On the back of a gear case, a shaft end turns in the open, close to where loose leads are coiled. Design the cover that keeps the leads off it. From the case's flat outer face, the 4 mm shaft end stands 2.0 mm high and its bush 1.2 mm high, up to 7.7 mm across. Two 1.8 mm holes through the 0.8 mm sheet lie opposite each other, 6 mm from the shaft's axis; inside the case, the bush's collar takes up 4.5 mm around that axis. The flat face ends 8.9 mm from the axis, and a motor's wall rises 13.1 mm from it. Only the push of the leads loads the cover, and it is never taken off. 30,000 a year, dry indoor air.

With almost no load and two holes to hold it, the cover can be one nylon moulding with its own fasteners. Two 1.7 mm pegs pass through the sheet and are heat staked into heads of 2.8 x 0.6 mm. Their inner edges stay 4.6 mm from the axis, just clear of the bush's collar.

The room inside is 9.6 mm across, so it passes over the bush with about 1 mm all round. The foot is an 11.6 mm square. Its wall is only about 1 mm at the middle of each side but over 2 mm at the corners, so the pegs stand in two corners.

Above the foot, at 2.5 mm, the body widens to a 14 mm block, 10.3 mm high, with a 5.5 mm wide rib on two sides, 16.6 mm over both. The mould parts where the block turns in to the foot, and block, foot and inner room have 1 degree of draft.

The model, in CadQuery:

```python
"""Bearing hood. Covers the rear bush and the shaft's end; block and side ribs overhang a narrower foot."""

import cadquery as cq

DRAFT = 1
SHEET = 0.8
HOOD_W = 14
HOOD_H = 10.3
HOOD_CORNER = 4
HOOD_EDGE = 1.3
HOOD_FOOT_H, HOOD_FOOT_INSET, HOOD_UNDER_EDGE = 2.5, 1.2, 1
HOOD_RIB_SPAN, HOOD_RIB_W, HOOD_RIB_H, HOOD_RIB_CORNER, HOOD_RIB_EDGE = 16.6, 5.5, 9.2, 1.5, 0.8
HOOD_BORE, HOOD_ROOF, HOOD_BLEND = 9.6, 2.2, 1
PEG_R, PEG_TURN, PEG_D, PEG_HEAD, PEG_HEAD_H = 6, 45, 1.7, 2.8, 0.6


def hood_block(length, width, corner, top, edge):
    """A block over the hood's foot, rounded above and turned in below."""
    return (
        cq.Workplane("XY", origin=(0, 0, HOOD_FOOT_H))
        .rect(length, width)
        .extrude(top - HOOD_FOOT_H, taper=DRAFT)
        .edges("not(<Z or >Z)")
        .fillet(corner)
        .edges(">Z")
        .fillet(edge)
        .edges("<Z")
        .fillet(HOOD_UNDER_EDGE)
    )


def hood_room():
    return (
        cq.Workplane("XY")
        .circle(HOOD_BORE / 2)
        .extrude(HOOD_H - HOOD_ROOF, taper=DRAFT)
        .edges(">Z")
        .fillet(HOOD_BLEND)
    )


def hood_foot(width, corner):
    """The foot, narrowing downwards from the block to the sheet."""
    outline = cq.Sketch().rect(width, width).vertices().fillet(corner)
    return (
        cq.Workplane("XY")
        .placeSketch(outline)
        .extrude(HOOD_FOOT_H, taper=DRAFT)
        .rotate((0, 0, 0), (1, 0, 0), 180)
        .translate((0, 0, HOOD_FOOT_H))
    )


staked = True

foot = HOOD_W - 2 * HOOD_FOOT_INSET
hood = (
    hood_block(HOOD_W, HOOD_W, HOOD_CORNER, HOOD_H, HOOD_EDGE)
    .union(hood_block(HOOD_RIB_SPAN, HOOD_RIB_W, HOOD_RIB_CORNER, HOOD_RIB_H, HOOD_RIB_EDGE))
    .union(hood_foot(foot, HOOD_CORNER - HOOD_FOOT_INSET))
    .cut(hood_room())
)

# heat-staked pegs
pegs = (
    cq.Workplane("XY")
    .polarArray(PEG_R, PEG_TURN, 360, 2)
    .circle(PEG_D / 2)
    .extrude(-SHEET - (0 if staked else PEG_HEAD_H * (PEG_HEAD / PEG_D) ** 2))
)
hood = hood.union(pegs)
if staked:
    heads = (
        cq.Workplane("XY", origin=(0, 0, -SHEET))
        .polarArray(PEG_R, PEG_TURN, 360, 2)
        .circle(PEG_HEAD / 2)
        .extrude(-PEG_HEAD_H)
    )
    hood = hood.union(heads)

result = hood
```
